The yoke joins a wrench's handle shaft to its folding head. Datum: the hinge axis, with distances running back toward the handle.

- Head side: a tongue 12.4 mm wide along the hinge axis and 12 mm thick, with shoulders 6.9 mm ahead of the axis. It folds 90 degrees either way.
- Hinge screw: 5.9 mm plain shank, 17 mm long under the head, M5 × 0.5 tip, head 7.3 mm across and 2.8 high.
- Shaft: 11.02 mm diameter, its end 14.6 mm back, with a blind 3 mm cross-hole from below at 21.5 mm.
- Locking pawl: 12 × 7 mm, corners of 2.6 mm radius, sliding along the handle; its back reaches 12.15 mm.
- Lock button: 4.9 mm diameter, parallel to the hinge at 11 mm, pressed from one side against a spring.

The hinge carries 56 N m in the plane of the jaws and 37.5 N m across it. Damp, oily use. We build 50,000 a year.

Two arms on a body that narrows toward the shaft suit a drop forging in 42CrMo4, parted flat and then milled, bored, hardened and plated.

The fork is 12.6 mm wide, with arms 5.7 mm thick, 24 mm over both. If the screw's shank took the 56 N m alone, its bearings, 14.8 mm apart, would carry 3.8 kN. On 1.8 mm of shank in the threaded arm that is about 360 MPa; the tongue's sides relieve it. The near arm is counterbored, so the screw's head sits flush.

The 11 mm socket is 14.4 mm deep and ground for a press fit. A 3 mm hole from below takes a spring pin.

The pawl's pocket, 12.2 × 7.1 mm, opens into the fork, where a cutter reaches it; its corner radius matches the pawl. The button's 5 mm bore is blind, so its spring has a floor. Only 1.1 mm of steel separates that bore from the socket, which keeps the yoke to 35 mm.

CAD program (FreeCAD, mm):

```python
"""Yoke."""

import math

import FreeCAD as App
import Part
from FreeCAD import Vector

DRAFT = 5
EDGE_R = 0.8
SHOULDER = 6.9
HINGE_BORE = 6
YOKE_TAPER, YOKE_REAR = ((-31, 15.6), (8, 11.6)), -29  # stations and thicknesses
FORK_T, FORK_GAP, FORK_R, SOCKET_CHAMFER = 12.5, 12.6, 6, 0.3
YOKE_HALF = [(-30.6, 7.25), (-11.5, 12), (7, 12)]
YOKE_END_R, YOKE_SIDE_R = 2, 6
SOCKET_D, SOCKET_L = 11, 14.4  # takes the shaft at its full size
PIN_X = -21.5
PIN_D = 3
SCREW_SEAT = -8.9
COUNTERBORE = 7.5
SCREW_D = 5
THREAD_START = 8.9
BUTTON_X = -11
BUTTON_BORE = 5
BUTTON_FLOOR = 10.5
PAWL_W = 12
PAWL_H = 7
PAWL_R = 2.6
PAWL_REAR = -11.2
PAWL_LIFT = 0.95
PAWL_POCKET, PAWL_FLOOR = (PAWL_W + 0.2, PAWL_H + 0.1, PAWL_R), PAWL_REAR - PAWL_LIFT - 0.15

X, Y, Z = Vector(1, 0, 0), Vector(0, 1, 0), Vector(0, 0, 1)


def edges_along(shape, axis):
    """The straight edges of a box that run along an axis."""
    return [e for e in shape.Edges if abs(e.tangentAt(e.FirstParameter).dot(axis)) > 0.99]


def yoke_outline(z):
    """The corner arcs of the yoke's outline at height z, counterclockwise."""
    corners = [Vector(x, -y, 0) for x, y in YOKE_HALF] + [Vector(x, y, 0) for x, y in YOKE_HALF[::-1]]
    side_x = YOKE_HALF[1][0]
    inset = z * math.tan(math.radians(DRAFT))
    arcs = []
    for i, corner in enumerate(corners):
        following = corners[(i + 1) % len(corners)]
        n1 = (corner - corners[i - 1]).cross(Z).normalize()
        n2 = (following - corner).cross(Z).normalize()
        middle = (n1 + n2).normalize()
        radius = YOKE_SIDE_R if abs(corner.x - side_x) < 0.01 else YOKE_END_R
        centre = corner - (n1 + n2) * (radius / (1 + n1.dot(n2))) + Z * z
        r = radius - inset
        arcs.append(Part.Arc(centre + n1 * r, centre + middle * r, centre + n2 * r))
    return arcs


def yoke_forging():
    """A drop forging, parted at z = 0, with draft and round edges."""
    face = [(x, t / 2) for x, t in YOKE_TAPER]
    low, high = yoke_outline(0), yoke_outline(max(z for _, z in face) + 1)

    # drafted walls: a cone at each corner and a plane between corners
    faces = []
    for i, (a, b) in enumerate(zip(low, high)):
        slope = Part.LineSegment(a.StartPoint, b.StartPoint).toShape()
        angle = math.degrees(a.LastParameter - a.FirstParameter)
        faces.append(slope.revolve(a.toShape().Curve.Center, Z, angle))
        start, end = low[i - 1].EndPoint, high[i - 1].EndPoint
        faces.append(Part.Face(Part.makePolygon([start, a.StartPoint, b.StartPoint, end, start])))
    for arcs in (low, high):
        edges = []
        for i, arc in enumerate(arcs):
            edges.append(Part.LineSegment(arcs[i - 1].EndPoint, arc.StartPoint).toShape())
            edges.append(arc.toShape())
        faces.append(Part.Face(Part.Wire(edges)))
    half = Part.makeSolid(Part.makeShell(faces))

    points = [*face, (face[-1][0], 10), (face[0][0], 10), face[0]]
    above = Part.Face(Part.makePolygon([Vector(x, -60, z) for x, z in points])).extrude(Y * 120)
    half = half.cut(above)
    top = max(half.Faces, key=lambda f: f.CenterOfMass.z)
    half = half.makeFillet(EDGE_R, top.Edges)
    return half.fuse(half.mirror(Vector(0, 0, 0), Z))


# side profile: a square rear end and a rounded fork
fork = Part.makeBox(3 * FORK_R, 30, FORK_T, Vector(-2 * FORK_R, -15, -FORK_T / 2))
fork = fork.makeFillet(FORK_R, [e for e in edges_along(fork, Y) if e.CenterOfMass.x > 0])
profile = Part.makeBox(-YOKE_REAR, 30, 20, Vector(YOKE_REAR, -15, -10)).fuse(fork).removeSplitter()

pawl_w, pawl_h, pawl_r = PAWL_POCKET
pocket = Part.makeBox(-PAWL_FLOOR, pawl_w, pawl_h, Vector(PAWL_FLOOR, -pawl_w / 2, -pawl_h / 2))
pocket = pocket.makeFillet(pawl_r, edges_along(pocket, X))

socket = Part.makeCylinder(SOCKET_D / 2, SOCKET_L, Vector(YOKE_REAR, 0, 0), X)
pin = Part.makeCylinder(PIN_D / 2, 10, Vector(PIN_X, 0, 0), -Z)
counterbore = Part.makeCylinder(COUNTERBORE / 2, 10, Vector(0, SCREW_SEAT, 0), -Y)
hinge = Part.makeCylinder(HINGE_BORE / 2, 25, Vector(0, THREAD_START, 0), -Y)
screw = Part.makeCylinder(SCREW_D / 2, 15, Vector(0, 0, 0), Y)
button = Part.makeCylinder(BUTTON_BORE / 2, 25, Vector(BUTTON_X, BUTTON_FLOOR, 0), -Y)

yoke = (
    yoke_forging()
    .common(profile)
    .cut(Part.makeBox(2 * SHOULDER, FORK_GAP, 20, Vector(-SHOULDER, -FORK_GAP / 2, -10)))
    .cut(pocket)
)
for hole in (socket, pin, counterbore, hinge, screw, button):
    yoke = yoke.cut(hole)
yoke = yoke.removeSplitter()

rear = min(yoke.Faces, key=lambda f: f.CenterOfMass.x)
mouth = [
    e
    for e in rear.Edges
    if isinstance(e.Curve, Part.Circle) and abs(e.Curve.Radius - SOCKET_D / 2) < 0.01
]
result = yoke.makeChamfer(SOCKET_CHAMFER, mouth)
Part.show(result)
```
